A table tennis ball launcher stands on three splayed legs, and this part joins each leg to the round base above; 60,000 are needed a year. With the base's underside and centre as datum, it sits in a recess 54.6 mm wide, 38.7 mm long radially and 2.5 mm deep, centred 45 mm out, with pilots for two 2.9 mm tapping screws 22.5 mm to either side and 41 mm out. The leg is a D-section tube, 24 mm wide and 18 mm deep, flat side inward, leaning 32° from the vertical; its level-cut top lies in the underside's plane with its axis 45.8 mm out, its flat has a 2.3 mm screw hole 3 mm down the axis, and a knock puts 15 N upward on its foot, 142 mm out.

The leg pries the part off the base, so the screws come first. The flange bears at its outer edge, 62.5 mm out: 15 N × 79.5/21.5 = 55 N, or 28 N a screw, which is light for 2.9 mm screws.

It is moulded in ABS and drawn along the leg. A 54 mm wide, 2.5 mm thick flange fills the recess and stops the leg's end. Below it an 18 mm deep sleeve holds the leg on 2.2 mm ribs, which keep the walls thin; they grip 0.04 mm tight at the top and ease toward the mouth.

The flange's screw holes stand upright, so the heads bear all round. That is askew to the draw, so the holes are 3.4 mm squares in which the mould's halves meet on the slant. Only the leg's screw hole, through a pad on the inner side, needs a slide.

CAD program (FreeCAD, mm):

```python
"""Leg socket. A ribbed sleeve; a screw draws the leg onto the pad in its flat side. Its flange is let into the base, which a mould without angled cores can't form in one.
Drawn in the leg's own axes: z runs up the leg and y inward, from where the leg's axis meets the flange's top face, 2.5 above the base's underside and 44.2 from its centre."""

import FreeCAD as App
import Part
from FreeCAD import Vector
from math import cos, radians, sin, tan

CLEAR_D = 3.4
LEG_SPLAY = 32
LEG_W = 24
LEG_D = 18
LEG_CORNER = 3
LEG_SCREW = 3
BASE_Z = 150
SOCKET_W, SOCKET_D, SOCKET_H, SOCKET_CORNER, SOCKET_WALL, MOUTH_TIP = 35, 26, 20.5, 7, 2.5, 14
SOCKET_RIB_W, SOCKET_RIB_H = 3, 1.2
FLANGE_W, FLANGE_D, SOCKET_SCREW, FLANGE_HOLE_R = 54, 31, 22.5, 0.8  # the screws' holes are square, with corners of this radius
SCREW_INSET = 4  # they stand this far inward of the flange's middle, so that a gear that runs above the base's floor passes their bosses
LEG_TOP, SOCKET_Z = BASE_Z, BASE_Z + SOCKET_WALL
LEG_END = (LEG_TOP - SOCKET_Z) / cos(radians(LEG_SPLAY))  # the leg's top, from its socket's face
PLUMB = Vector(0, -sin(radians(LEG_SPLAY)), cos(radians(LEG_SPLAY)))  # upright, in a leg's own axes


def oblong(w, h, r=0, at=(0, 0), z=0):
    x, y = w / 2 - r, h / 2 - r
    corners = [Vector(at[0] + i * x, at[1] + j * y, z) for i, j in ((1, 1), (-1, 1), (-1, -1), (1, -1))]
    if not r:
        return Part.makePolygon(corners + corners[:1])
    arcs = [Part.makeCircle(r, c, Vector(0, 0, 1), 90 * i, 90 * i + 90) for i, c in enumerate(corners)]
    edges = []
    for i, arc in enumerate(arcs):
        edges += [Part.makeLine(arcs[i - 1].Vertexes[-1].Point, arc.Vertexes[0].Point), arc]
    return Part.Wire(edges)


def leg_section(grow=0.0, z=0):
    """A D: round to the outside, flat to the inside."""
    r = LEG_W / 2
    x, y0, y1 = r + grow, r - LEG_D / 2, LEG_D / 2 + grow
    c = max(LEG_CORNER + grow, 0.5)
    k = c * (1 - cos(radians(45)))
    a, b = Vector(x, y0, z), Vector(x, y1 - c, z)
    d, e = Vector(x - c, y1, z), Vector(c - x, y1, z)
    f, g = Vector(-x, y1 - c, z), Vector(-x, y0, z)
    return Part.Wire([
        Part.makeLine(a, b),
        Part.Arc(b, Vector(x - k, y1 - k, z), d).toShape(),
        Part.makeLine(d, e),
        Part.Arc(e, Vector(k - x, y1 - k, z), f).toShape(),
        Part.makeLine(f, g),
        Part.Arc(g, Vector(0, -LEG_D / 2 - grow, z), a).toShape(),
    ])


def mitred(prism, z0, z1, tip=0):
    """Trims a prism along a leg, in the leg's own axes, between two levels over its origin. tip lowers its lower end on the inside."""
    low, high = z0 / PLUMB.z, z1 / PLUMB.z
    y = 30
    low_rise, high_rise = y * tan(radians(LEG_SPLAY - tip)), y * tan(radians(LEG_SPLAY))
    points = [
        Vector(-40, -y, low - low_rise),
        Vector(-40, y, low + low_rise),
        Vector(-40, y, high + high_rise),
        Vector(-40, -y, high - high_rise),
    ]
    slab = Part.Face(Part.makePolygon(points + points[:1])).extrude(Vector(80, 0, 0))
    return prism.common(slab).Solids[0]


def drafted(w, h, r, at, z0, z1, draft, tip=0):
    """A mitred oblong that narrows downward."""
    low, high = z0 / PLUMB.z - 15, z1 / PLUMB.z + 15
    inset = (high - low) * tan(radians(draft))
    top = oblong(w, h, r, at, high)
    bottom = oblong(w - 2 * inset, h - 2 * inset, r - inset if r else 0, at, low)
    return mitred(Part.makeLoft([bottom, top], True, True), z0, z1, tip)


def leg(grow, z0, z1):
    """A mitred length of the leg."""
    low, high = z0 / PLUMB.z - 15, z1 / PLUMB.z + 15
    return mitred(Part.Face(leg_section(grow, low)).extrude(Vector(0, 0, high - low)), z0, z1)


def lowest_face(shape):
    return min(shape.Faces, key=lambda face: face.CenterOfMass.dot(PLUMB))


def flange_holes():
    """Upright, so that each screw's head bears all round. Their flat sides let the mould's halves meet on the slant inside them"""
    holes = []
    for x in (-SOCKET_SCREW, SOCKET_SCREW):
        at = (x, SCREW_INSET - SOCKET_WALL / 2 * tan(radians(LEG_SPLAY)))
        hole = Part.Face(oblong(CLEAR_D, CLEAR_D, FLANGE_HOLE_R, at, -SOCKET_WALL)).extrude(Vector(0, 0, SOCKET_WALL))
        holes.append(hole.rotated(Vector(0, 0, 0), Vector(1, 0, 0), LEG_SPLAY))
    return holes


strips = [(2.2, SOCKET_D - 1.5, (x, 0)) for x in (-8.5, 0, 8.5)] + [(SOCKET_W - 1.5, 2.2, (0, y)) for y in (-2.5, 4)] + [(7, 6, (0, LEG_D / 2))]
strips = [drafted(w, h, 0, at, 1.5 - SOCKET_H, -SOCKET_WALL, 0.6, MOUTH_TIP) for w, h, at in strips]
ribs = strips[0].multiFuse(strips[1:]).removeSplitter()
ribs = ribs.cut(leg(-0.04, -SOCKET_H - 4, 0))
ends = [lowest_face(leg(grow, z, 0)).OuterWire for grow, z in ((0.19, -SOCKET_H - 4), (-0.05, -SOCKET_WALL - 1.3))]
ribs = ribs.cut(Part.makeLoft(ends, True, False))

socket = drafted(SOCKET_W + 1, SOCKET_D + 1, SOCKET_CORNER, (0, 0), -SOCKET_H, -SOCKET_WALL, 1, MOUTH_TIP)
socket = socket.makeFillet(1, lowest_face(socket).Edges)
bead = drafted(SOCKET_RIB_W + 1, 2 * SOCKET_RIB_H + 2, 1.6, (0, 0.5 - SOCKET_D / 2), -SOCKET_H - 0.5, -SOCKET_WALL, 1, MOUTH_TIP)  # the bead down its outer side
socket = socket.fuse(bead).removeSplitter()
socket = socket.cut(drafted(SOCKET_W - 2 * SOCKET_WALL - 0.8, SOCKET_D - 2 * SOCKET_WALL - 0.8, SOCKET_CORNER - SOCKET_WALL, (0, 0), -SOCKET_H, -SOCKET_WALL, -1, MOUTH_TIP))
socket = socket.fuse(ribs).removeSplitter()
flange = drafted(FLANGE_W + 0.3, FLANGE_D + 0.3, 5, (0, 0), -SOCKET_WALL, 0, 0.6)  # a flange for two screws
socket = socket.fuse(flange).removeSplitter()
for hole in flange_holes():
    socket = socket.cut(hole)
# looks into the leg's flat side where the screw goes
socket = socket.cut(Part.makeCylinder(CLEAR_D / 2, 6, Vector(0, SOCKET_D / 2 + 1, LEG_END - LEG_SCREW), Vector(0, -1, 0)))

result = socket.removeSplitter()
Part.show(result)
```
